Turning this cap by hand sets the spring of a water regulator on a robot's foot.

- It screws into a neck 30 mm across, tapped M16 x 1.5 for 8 mm. Heights are from the neck's top face.
- It holds the upper end of a spring, 11 mm outside, which must seat 2 mm below that face when the cap is fully in. The spring is then 10 mm shorter than free and pushes with 6.1 N.
- The space under the cap lies on the dry side of a diaphragm and must stay at atmospheric pressure as the diaphragm moves.
- The frame above leaves 16 mm over the neck when the foot lifts.
- It must turn freely after months in the wet. Twelve a year.

Acetal neither corrodes nor seizes in its thread, and it turns cleanly from rod, so grease and plating are not needed.

The head is 30 mm across, flush with the neck, and 10 mm high: enough for two fingers and 6 mm under the frame. Its shoulder lands on the neck and gives a repeatable full setting. Backing off one turn lets the spring out by 1.5 mm, which is 6.1 / 10 x 1.5 = 0.9 N.

The shank is 8 mm long, with a relief 2.5 mm long and 13.6 across under the head, so the shoulder can seat. A recess 11.3 mm wide and 6 deep from the lower end centres the spring and puts its seat at the required 2 mm. From there a 2 mm hole runs up through the head and lets the dry side breathe. The head's top edge and the thread's end are chamfered by 1 mm.

The model, in CadQuery:

```python
"""Regulator cap."""

import cadquery as cq

KNOB_D = 30
KNOB_H = 10
KNOB_THREAD = 16
KNOB_THREAD_L = 8
KNOB_RECESS = 6
SPRING_D = 11

KNOB_RELIEF, KNOB_RECESS_D, BREATHER = (13.6, 2.5), SPRING_D + 0.3, 2

r, t = KNOB_D / 2, KNOB_THREAD / 2

# M16 x 1.5 below, with the spring's seat and a breather hole
cap = (
    cq.Workplane("XZ")
    .polyline([
        (BREATHER / 2, KNOB_H),
        (r - 1, KNOB_H),
        (r, KNOB_H - 1),
        (r, 0),
        (KNOB_RELIEF[0] / 2, 0),
        (KNOB_RELIEF[0] / 2, -KNOB_RELIEF[1]),
        (t, -KNOB_RELIEF[1]),
        (t, 1 - KNOB_THREAD_L),
        (t - 1, -KNOB_THREAD_L),
        (KNOB_RECESS_D / 2, -KNOB_THREAD_L),
        (KNOB_RECESS_D / 2, KNOB_RECESS - KNOB_THREAD_L),
        (BREATHER / 2, KNOB_RECESS - KNOB_THREAD_L),
    ])
    .close()
    .revolve(360, (0, 0, 0), (0, 1, 0))
)

result = cap
```
